This is the top of a warehouse robot, the surface on which a 300 kg rack rides and turns. It is screwed to a slewing ring whose flat face runs from 189 to 238 mm diameter, with eight M8 threads on a 215 mm circle. A camera looks up through the ring's 126 mm bore. Two rubber pads, 3 mm thick, are glued on top, reaching 354 from the centre lengthwise, and nothing harder may stand above them. A rack may touch only along one end of the pads, with up to 2.1 kN there in a hard stop. The plate must stay inside a 900 mm circle as it turns, and every kilogram counts against the robot's mass limit. People reach its edges. Build rate: 400 a year.

The plate is a wide cantilever around a small ring. An end load of 2.1 kN acts 235 mm outside the ring's rim: 494 N m. Counting only the ring's width of 238, a 9.53 plate sees 137 MPa. 6061-T6 yields at about 240. At 6.35 mm it would see over 300 and bend for good. In steel the same plate would weigh 25 kg, not 8.7.

The outline is 722 x 518 with cut corners, which sweeps about 760 mm and still backs the pads fully. The 124 mm opening just covers the ring's bore, and its upper edge is rounded by 6. The M8 screws are countersunk, so their heads stay below the pads. A 2 mm chamfer takes the sharpness off the upper outer edge. Fingers reach under the plate too, and a square lower edge would be sharp all round, so that one has a 1 mm chamfer.

The blank is laser-cut with some stock, then routed to shape on a vacuum table, which leaves clean edges. It is turned over for the lower chamfer.

The model, in build123d:

```python
"""Load plate."""

from math import cos, radians, sin, tan
from build123d import *

PLATE_T = 9.53
CLEAR = {3: 3.4, 4: 4.5, 5: 5.5, 6: 6.6, 8: 9}  # ISO 273, medium
SINK = 2.24  # ISO 10642: head over thread diameter
HALF_L, HALF_W, END_HALF, CORNER_ANGLE, CORNER_R = 361, 263.5, 120, 30, 35
PLATE_HALF_W, PLATE_HOLE, PLATE_CIRCLE, PLATE_BREAK, PLATE_UNDER_BREAK, PLATE_MOUTH = 259, 124, 215, 2, 1, 6
BELOW = (Align.CENTER, Align.CENTER, Align.MAX)


def ring(diameter, count, start=0, at=(0, 0)):
    """Points on a pitch circle."""
    turns = [radians(start + 360 * k / count) for k in range(count)]
    return [(at[0] + diameter / 2 * cos(a), at[1] + diameter / 2 * sin(a)) for a in turns]


def both_ways(half):
    """An outline that is symmetric about its second axis, from its right half."""
    return [*half, *[(-x, y) for x, y in reversed(half)]]


def shape(points, radius=0):
    """A polygon as a sketch of its own, with round corners."""
    with BuildSketch() as s:
        with BuildLine():
            Polyline(*points, close=True)
        make_face()
        if radius:
            fillet(s.vertices(), radius)
    return s.sketch if s.sketch.face().normal_at().Z > 0 else Sketch([-s.sketch.face()])


def holes(plane, points, diameter, depth):
    """Holes sunk into the open part from a plane."""
    with Locations(plane), Locations(*points):
        Cylinder(diameter / 2, depth, align=BELOW, mode=Mode.SUBTRACT)


def countersinks(plane, points, d, depth):
    with Locations(plane), Locations(*points):
        CounterSinkHole(CLEAR[d] / 2, SINK * d / 2, depth, 90)


def level(z):
    return Plane.XY.offset(z)


def octagon(inset=0, half_width=HALF_W):
    """The plate's outline, with cut and rounded corners."""
    lean = radians(CORNER_ANGLE)
    end = END_HALF - inset * tan(lean / 2)
    side = HALF_L - inset - (half_width - inset - end) * tan(lean)
    return shape(both_ways([(side, inset - half_width), (HALF_L - inset, -end), (HALF_L - inset, end), (side, half_width - inset)]), CORNER_R - inset)


with BuildPart() as p:
    extrude(octagon(0, PLATE_HALF_W), PLATE_T)
    chamfer(p.edges().group_by(Axis.Z)[-1], PLATE_BREAK)
    chamfer(p.edges().group_by(Axis.Z)[0], PLATE_UNDER_BREAK)  # fingers reach under it
    holes(level(PLATE_T), [(0, 0)], PLATE_HOLE, PLATE_T)
    fillet(p.edges().group_by(Axis.Z)[-1].sort_by_distance((0, 0, PLATE_T))[0], PLATE_MOUTH)
    countersinks(level(PLATE_T), ring(PLATE_CIRCLE, 8), 8, PLATE_T)

result = p.part
```
